A robot's suction gripper needs a housing round its pump and circuit board. Heights are measured from the arm's tool face, toward the cups.

- Above is a plastic lid with a rim of 112 × 92 mm, corners of 6 mm radius, at 38 mm. Its lip, 106.5 × 86.5 mm, reaches down to 40 mm. The lid must not be loaded.
- Below is a metal plate of 106.5 × 86.5 mm with 3.5 mm corners, from 114 to 122 mm. It should close the housing flush.
- The plate has M2.5 threads in both long sides at 118 mm, at ±14 and ±34 mm from the middle.
- For service it must slide off over four rubber cups, which reach 97 mm across the long sides and can fold.
- It carries no pack, but it gets knocked and handled.
- No screw head may stand out.
- 1,500 a year, indoors.

The housing has the same section from end to end and is open at both, which is what an extruded tube gives. Bent sheet would need a seam and couldn't match the lid's 6 mm corners so neatly. I use 6063-T6, 112 × 92 mm outside with a 2.5 mm wall. The inside is then 107 × 87 mm and clears lip and plate by 0.25 mm on each side. That holds only at nominal size: an extrusion this wide commonly varies by ±0.5 mm or more, which can use up all the play, and paint takes some too. So the tube is ordered with an inside of at least 106.8 × 86.8 mm, measured after painting, which keeps 0.15 mm on each side; the model has the nominal inside, with this limit noted.

The tube is sawn to 83.5 mm. It ends flush with the plate at 122 mm and starts at 38.5 mm, so a 0.5 mm gap keeps it from pressing on the lid, while the lip still overlaps it by 1.5 mm.

Eight M2.5 screws hold it to the metal plate only, so the lid doesn't carry it. The wall takes their countersinks, 1.35 mm deep, with 1.15 mm left under the heads. With the screws out, the tube slides off in one piece over the folded cups. Sawing, drilling, deburring and black paint complete it. Sharp sawn edges could cut hands and the folded cups, so before painting both ends have their edges broken by 0.3 mm, inside and out.

The model, in CadQuery:

```python
"""Gripper box."""

import cadquery as cq

CLEAR = {2: 2.4, 2.5: 2.9, 3: 3.4, 4: 4.5, 5: 5.5, 6: 6.6}
SUNK_HEAD = 2.24  # ISO 10642, times the thread
BOX_L, BOX_W, BOX_R, BOX_WALL, BOX_TOP, BOX_END = 112, 92, 6, 2.5, 38, 122
BOX_SCREWS, BOX_SCREW_Z, BOX_PLAY, BOX_EDGE = (-34, -14, 14, 34), 118, 0.5, 0.3


def rounded_block(length, width, radius):
    return (
        cq.Workplane("XY", origin=(0, 0, BOX_TOP + BOX_PLAY))
        .rect(length, width)
        .extrude(BOX_END - BOX_TOP - BOX_PLAY)
        .edges("|Z")
        .fillet(radius)
    )


def make_gripper_box():
    """An extruded tube. Its inside is 106.8 x 86.8 at least, measured after painting, so that it slides over lip and plate."""
    box = rounded_block(BOX_L, BOX_W, BOX_R).cut(
        rounded_block(BOX_L - 2 * BOX_WALL, BOX_W - 2 * BOX_WALL, BOX_R - BOX_WALL)
    )
    # the sawn ends, broken inside and out for hands and folded cups
    box = box.faces("<Z or >Z").edges().chamfer(BOX_EDGE)
    for side in (-1, 1):
        wall = cq.Plane((0, side * BOX_W / 2, BOX_SCREW_Z), (1, 0, 0), (0, side, 0))
        box = (
            box.copyWorkplane(cq.Workplane(wall))
            .pushPoints([(x, 0) for x in BOX_SCREWS])
            .cskHole(CLEAR[2.5], SUNK_HEAD * 2.5, 90, depth=2 * BOX_WALL)
        )
    return box


result = make_gripper_box()
```
